This is the body of a pressure hull for pool use, down to 5 m. We want to see a leak or a status light without opening it.

Both ends take the same plug. Measured from the plug's shoulder, which has an outside diameter of 95:
- a collar 92.7 in diameter, 5.5 long, then a spigot 91.8 in diameter, to 20 in all;
- a groove for a 1.8 mm nylon locking cord, 2.5 to 4.5 deep in, its cord centred on a 92.8 circle;
- two slots, cut from the plug's rim down to that groove, through which the cord is pushed in and pulled out, so the tube needs no opening for it;
- two O-rings with 2.5 cord in grooves of 87.9 root diameter, starting at 8 and 13.5.

The shoulders stand 285 apart. The contents fill a circle of 88. Sponge-lined clamps grip an outside diameter of 99.5 to 100.

Pressure is 0.05 MPa from outside, or 0.07 from inside, which puts 465 N on each cord. Two a year.

A clear hull of this size starts as cast acrylic tube, 100 outside and 90 inside. At 5 m its hoop stress is only 0.05 x 50 / 5 = 0.5 MPa. What matters is the ends, because a cast bore isn't true enough for O-rings.

The tube is faced to 285 and both ends are bored to 92, 22 deep. That leaves a gland of (92 - 87.9) / 2 = 2.05 mm, an 18% squeeze on the 2.5 cord.

The first 6 mm are opened to 93. There the O-rings, 92.9 over their cords, pass the locking groove's edges unsqueezed; a 2 mm ramp then closes them. The locking groove is 94.8 in diameter and 2 wide, opposite the plug's. It leaves 2.6 mm of wall, and 465 N on its shoulder gives about 2 MPa.

CAD program (CadQuery, mm):

```python
"""Hull tube."""

import cadquery as cq

TUBE_OD = 100
TUBE_ID = 90
TUBE_L = 285
TUBE_CHAMFER = 1
SEAL_BORE, SEAL_BORE_L = 92, 22  # both ends are bored true for the O-rings, with 1 a side of stock in the cast tube
MOUTH_D, MOUTH_L, MOUTH_CHAMFER, RAMP_L = 93, 6, 0.3, 2  # the O-rings pass the cord's groove unsqueezed
CORD_CIRCLE = MOUTH_D - 0.2
CORD_GROOVE_W = 2
CORD_Z = 2.5

outside, mouth, seal, groove = TUBE_OD / 2, MOUTH_D / 2, SEAL_BORE / 2, (CORD_CIRCLE + CORD_GROOVE_W) / 2
end = [(TUBE_ID / 2, SEAL_BORE_L), (seal, SEAL_BORE_L), (seal, MOUTH_L + RAMP_L), (mouth, MOUTH_L),
       (mouth, CORD_Z + CORD_GROOVE_W), (groove, CORD_Z + CORD_GROOVE_W), (groove, CORD_Z), (mouth, CORD_Z),
       (mouth, MOUTH_CHAMFER), (mouth + MOUTH_CHAMFER, 0), (outside - TUBE_CHAMFER, 0), (outside, TUBE_CHAMFER)]
tube = (
    cq.Workplane("XZ")
    .polyline(end + [(r, TUBE_L - z) for r, z in end[::-1]])
    .close()
    .revolve(360, (0, 0, 0), (0, 1, 0))
)

result = tube
```
